Wanted: the side rail of a crawler's rear deck, four a year. It carries the deck's edge and one hinge of a sensor outrigger.

1. Datum: the rail's front end, which stands against a steel beam. The deck reaches 1,175 mm back from there.
2. Aluminium cross members, 40 mm high, meet its inner side, and an aluminium deck sheet lies on top.
3. The outrigger swings on a 20 mm pin at 225 mm and rests on a second one at 325 mm, both horizontal, across the rail at mid-height. The pins leave 60 mm of their length for the rail, and are drawn for transport. The outrigger's lug sits on their outer ends, centred 9 mm outside the rail.
4. The outrigger weighs 12 kg, with its centre 0.9 m behind the hinge, shared by two rails.
5. The rail also carries 15 kg of instruments, centred 400 mm behind its last support, which is 485 mm from the front end. Allow for jolts of 3 g.
6. Salt water, to 300 m.

The rail is a light beam whose width the pins fix at 60 mm and whose height the cross members fix at 40 mm. A 40 × 60 × 3 mm box in 6061 fits both and welds to its neighbours. It is sawn to 1,175 mm and left open at the rear end, so the sea floods it and drains.

Behind the last support the moment is 15 kg × 9.81 × 3 × 0.4 m = 177 N m. On 6.7 cm³ that is 26 MPa.

Two 20.5 mm holes go through both side walls, 225 and 325 mm from the front. The half millimetre lets the pins be drawn by hand when they are sandy. At rest the outrigger presses the rear pin with 12 × 9.81 × 0.9 / 0.1 = 1.06 kN, half of it on each rail. At 3 g that is 1.6 kN, and because the lug sits outside the rail, the outer 3 mm wall takes 1.9 kN: 1.9 kN / 60 mm² = 32 MPa, so the holes need no bushes. They are drilled in a jig, because hinge and stop must line up across the deck.

The part in build123d (millimetres):

```python
"""Deck rail. It lies along z, which runs back from its front end; x is up and y goes across the deck."""

from math import cos, dist, radians, sin, tan
from typing import NamedTuple
from build123d import *

Y = Vector(0, 1, 0)
CLEAR = {3: 3.4, 4: 4.5, 6: 6.6, 8: 9, 10: 11, 12: 13.5, 16: 17.5, 20: 21}
SLEEVES = {8: (14, 2.5), 10: (16, 2.5), 12: (20, 3), 20: (25, 2)}  # crush sleeves by bolt: tube and wall


class Bore(NamedTuple):
    """A drilled hole. With a pitch it is tapped to its depth; a blind one ends in the drill's point."""
    at: tuple
    along: Vector
    d: float
    depth: float
    pitch: float = 0
    blind: bool = False
    reamed: bool = False
    sleeve_for: int = 0


class Section(NamedTuple):
    """Stock: a box (w, h, wall), a flat bar (w, h), a tube (w, 0, wall) or a round bar (w)."""
    w: float
    h: float = 0
    wall: float = 0


class Bar(NamedTuple):
    """A sawn length along z, mitred about y."""
    section: Section
    length: float
    holes: tuple = ()
    mitres: tuple = (0, 0)
    spot: tuple = ()


def heading(angle):
    """A direction in the xz plane: 0 is +x, 90 is +z."""
    return Vector(cos(radians(angle)), 0, sin(radians(angle)))


def crush_proof(section, hole):
    """Where a bolt passes a hollow bar, its hole takes a welded-in sleeve."""
    bolt = next((m for m in SLEEVES if section.wall and hole.d == CLEAR[m]), 0)
    return hole._replace(d=SLEEVES[bolt][0], sleeve_for=bolt) if bolt else hole


def across(section, z, d, x=0):
    """A hole through both walls of a bar, along y."""
    depth = section.h or section.w
    return crush_proof(section, Bore((x, depth / 2, z), -Y, d, depth))


CHASSIS_Z = 865
BOX80 = Section(80, 80, 4)
POD_R = 190
BAND_D = 10
BAND_R = POD_R + BAND_D / 2
REAR_POD = (940, 1254)
DECK_BOX = Section(40, 60, 3)
HINGE_STOP_R = 100
DECK_END = 2350
DECK_START, DECK_Z = REAR_POD[0] + BAND_R + BOX80.w / 2, CHASSIS_Z + DECK_BOX.w / 2
REAR_HINGE = (1400, DECK_Z)  # back and up in the vehicle's axes, like DECK_START and DECK_Z
DECK_RAIL = Bar(DECK_BOX, DECK_END - DECK_START, tuple(across(DECK_BOX, REAR_HINGE[0] - DECK_START + r, 20.5) for r in (0, HINGE_STOP_R)))


def corners(profile):
    """A turned outline (r, z), with the chamfer that a third number gives a corner."""
    points = []
    for k, (r, z, *edge) in enumerate(profile):
        for other in (profile[k - 1], profile[(k + 1) % len(profile)]) if edge else ():
            share = edge[0] / dist((r, z), other[:2])
            points.append((r + (other[0] - r) * share, z + (other[1] - z) * share))
        points += [] if edge else [(r, z)]
    return points


def half_section(profile):
    return Face(Wire.make_polygon([(r, 0, z) for r, z in corners(profile)]))


def hole_depth(hole):
    """How far the drill's full diameter goes: a blind thread needs three pitches more."""
    return hole.depth + 3 * hole.pitch * hole.blind


def drill(holes, mode=Mode.SUBTRACT):
    tools = []
    for h in holes:
        core, deep = (h.d - h.pitch) / 2, hole_depth(h)
        side = [(h.d / 2, 0), (h.d / 2, h.depth)] + [(core, h.depth), (core, deep)] * bool(h.pitch and h.blind)
        tool = Solid.revolve(half_section([(0, 0), *side, (0, deep + core * tan(radians(31)) * h.blind)]), 360, Axis.Z)
        tools.append(tool.moved(Plane(Vector(h.at), z_dir=h.along).location))
    if tools:
        add(tools, mode=mode)


def corner_radius(section):
    return 2 * section.wall if section.h else 0


bar = DECK_RAIL

(w, h, wall), r, spare = bar.section, corner_radius(bar.section), 2 * bar.section.w * any(bar.mitres)
with BuildPart() as part:
    with BuildSketch(Plane.XY.offset(-spare)):
        if not h:
            Circle(w / 2)
            if wall:
                Circle(w / 2 - wall, mode=Mode.SUBTRACT)
        elif wall:
            RectangleRounded(w, h, r)
            RectangleRounded(w - 2 * wall, h - 2 * wall, r - wall, mode=Mode.SUBTRACT)
        else:
            Rectangle(w, h)
    extrude(amount=bar.length + 2 * spare)
    for z, mitre, keep in zip((0, bar.length), bar.mitres, (Keep.TOP, Keep.BOTTOM)) if spare else ():
        split(bisect_by=Plane((0, 0, z), z_dir=heading(90 + mitre)), keep=keep)
    drill(bar.holes)

result = part.part
```
